Housing for a camera stand's electrics; 100 a year. Origin: floor centre, x lengthwise, z up.

Floor:
- M5 deck screws, 400 × 120.
- M3 posts, pairs along x: hub 182 apart at (115, 32); terminals 142 at (−80, −66); supply 92 at (90, −60).
- Board posts: x −165, −80, 5; y 31, 81.
- Inner cover, M4: x 0, ±215; y −18.
- M4 earth stud (−205, −42).

−x end:
- Inlet 28 × 31 at y −63, z 32; screws 40 apart.
- Lead entry 46 × 46 at y 35, z 76.
- Tie handle, M2.5 screws 45 apart, at y 35, z 32.

+x end, y 70:
- USB 18 × 18 at z 32; 18 × 12 at z 62.

+y wall:
- Five 6 mm jacks from x −150, pitch 35, z 50.

−y wall:
- Switch 30 × 22 at x −190, z 90.

Leads rise to 115. Room: 525 × 240. The lid opens by hand.

With this many openings and only a hundred boxes a year, laser-cut and folded sheet is the natural choice: every cut-out comes with the blank. DC01 at 1.2 mm folds well, takes pressed-in threads and studs, and can be earthed.

The box is 500 × 200 × 128 mm. The length takes the units side by side with the sockets at both ends, and still fits the room. The height leaves more than 10 mm over the highest leads.

It is one tray. The two long walls turn inward at the top in 16 mm lips, which stiffen them and hold the lid's four M4 nuts, pressed into 5.4 mm holes. The end walls close the corners with a 0.2 mm seam, so nothing is welded. Small reliefs at the corners let the bends form.

The lips, the end walls and then the long walls are folded, and the box is powder coated. The floor is masked round the earth stud, inside the box: the coat insulates, and the earth terminal must sit on bare steel.

The model, in build123d:

```python
"""System box. The inlet and the harness's entry are in the -x end, the USB ports in the other; the shutter jacks are in the +y wall, the switch in the -y wall."""

from build123d import *

CLEAR = {2.5: 2.9, 3: 3.4, 4: 4.5, 5: 5.5, 6: 6.6, 8: 8.2, 12: 13.5, 14: 15.5, 16: 17.5}  # clearance holes
SHEET_T, BEND_R, SEAM, RELIEF, LIP, LID_INSET, CLINCH_HOLE = 1.2, 1.2, 0.2, 0.5, 16, 8, 5.4
BOW_SPAN = 45
USB_CUTOUT = (18, 12)
JACK_D = 6
SYSTEM_BOX = (500, 200, 128)
SYSTEM_SCREWS = (400, 120)
PANEL_Z = 32
INLET_Y = -63
INLET = (28, 31)
INLET_SCREWS = 40
ENTRY_Y = 35
ENTRY_Z = 76
ENTRY = (46, 46)
USB_Y, SPARE_Z, UPLINK_CUTOUT = 70, 62, (18, 18)  # in the far end, the spare port over the uplink
SWITCH_AT = (-190, 90)
SWITCH = (30, 22)
JACK_X, JACK_Z = [-150 + 35 * k for k in range(5)], 50
STANDOFF_D = 4.2
SYSTEM_STUD = (-205, -42)
COVER_Y = -30
COVER_SCREWS = [(x, COVER_Y + 12) for x in (-215, 0, 215)]
HUB_AT = (115, 32)
HUB = (170, 45, 25)
BLOCK_AT = (-80, -66)
BLOCK = (130, 30, 28)
SUPPLY_AT, SUPPLY = (90, -60), (80, 40, 29)
EAR = 12
BOARD_AT = (-80, 56)
BOARD_HOLES = [(x, y) for x in (-85, 0, 85) for y in (-25, 25)]
BEND_OUT = BEND_R + SHEET_T
MAX = (Align.CENTER, Align.CENTER, Align.MAX)


def grid(dx, dy):
    """The four corners of a dx by dy pattern about the origin."""
    return [(sx * dx / 2, sy * dy / 2) for sx in (-1, 1) for sy in (-1, 1)]


def lid_screws(size):
    return grid(size[0] - 2 * LID_INSET, size[1] - 2 * LID_INSET)


def tray(length, width, height):
    """Folded tray: two long walls with return lips for the lid's screws, two end walls that close the corners."""
    side, inner = Align.CENTER, 2 * SHEET_T
    with BuildPart() as box:
        with BuildSketch(Plane.YZ) as channel:
            RectangleRounded(width, height, BEND_OUT, align=(side, Align.MIN))
            with Locations((0, SHEET_T)):
                RectangleRounded(width - inner, height - inner, BEND_R, align=(side, Align.MIN), mode=Mode.SUBTRACT)
                Rectangle(width - 2 * LIP, height, align=(side, Align.MIN), mode=Mode.SUBTRACT)
        extrude(amount=length / 2 - BEND_OUT, both=True)
        with BuildSketch(Plane.YZ):
            add(channel.sketch_local)
            Rectangle(width, 2 * (BEND_OUT + RELIEF), mode=Mode.SUBTRACT)
        extrude(amount=length / 2 - SHEET_T - SEAM, both=True)
        with BuildSketch(Plane.XZ):
            RectangleRounded(length, 2 * height, BEND_OUT, align=(side, Align.MIN))
            with Locations((0, SHEET_T)):
                RectangleRounded(length - inner, 2 * height, BEND_R, align=(side, Align.MIN), mode=Mode.SUBTRACT)
            Rectangle(length, height, align=(side, Align.MIN), mode=Mode.INTERSECT)
        extrude(amount=width / 2 - BEND_OUT, both=True)
        with Locations(*[(x * (length - SHEET_T) / 2, 0, height) for x in (-1, 1)]):
            Box(SHEET_T, width, height - BEND_OUT - RELIEF, align=MAX)
        with Locations(*[(x, y, height) for x, y in lid_screws((length, width))]):
            Hole(CLINCH_HOLE / 2, 2 * SHEET_T)
    return box.part


def ears(at, size):
    return [(at[0] + side * (size[0] + EAR) / 2, at[1]) for side in (-1, 1)]


UNIT_SCREWS = [*ears(HUB_AT, HUB), *ears(BLOCK_AT, BLOCK), *ears(SUPPLY_AT, SUPPLY)]
BOARD_SCREWS = [(BOARD_AT[0] + x, BOARD_AT[1] + y) for x, y in BOARD_HOLES]
ENTRY_BOW_SCREWS = [(ENTRY_Y + y * BOW_SPAN / 2, PANEL_Z) for y in (-1, 1)]

length, width, _ = SYSTEM_BOX
with BuildPart() as box:
    add(tray(*SYSTEM_BOX))
    with BuildSketch():
        for d, centres in ((CLEAR[5], grid(*SYSTEM_SCREWS)), (STANDOFF_D, UNIT_SCREWS + BOARD_SCREWS), (4, [SYSTEM_STUD]), (CLINCH_HOLE, COVER_SCREWS)):
            with Locations(*centres):
                Circle(d / 2)
    extrude(amount=SHEET_T, mode=Mode.SUBTRACT)
    with BuildSketch(Plane.YZ.offset(-length / 2)):
        with Locations((INLET_Y, PANEL_Z)):
            Rectangle(INLET[0] + 2 * SEAM, INLET[1] + 2 * SEAM)
            with GridLocations(INLET_SCREWS, 0, 2, 1):
                Circle(CLEAR[3] / 2)
        with Locations((ENTRY_Y, ENTRY_Z)):
            Rectangle(*ENTRY)
        with Locations(*ENTRY_BOW_SCREWS):
            Circle(CLEAR[2.5] / 2)
    extrude(amount=SHEET_T, mode=Mode.SUBTRACT)
    with BuildSketch(Plane.YZ.offset(length / 2)):
        for size, z in ((UPLINK_CUTOUT, PANEL_Z), (USB_CUTOUT, SPARE_Z)):
            with Locations((USB_Y, z)):
                Rectangle(*size)
    extrude(amount=-SHEET_T, mode=Mode.SUBTRACT)
    with BuildSketch(Plane.XZ.offset(-width / 2)):
        with Locations(*[(x, JACK_Z) for x in JACK_X]):
            Circle(JACK_D / 2 + SEAM)
    extrude(amount=SHEET_T, mode=Mode.SUBTRACT)
    with BuildSketch(Plane.XZ.offset(width / 2)):
        with Locations(SWITCH_AT):
            Rectangle(*SWITCH)
    extrude(amount=-SHEET_T, mode=Mode.SUBTRACT)

result = box.part
```
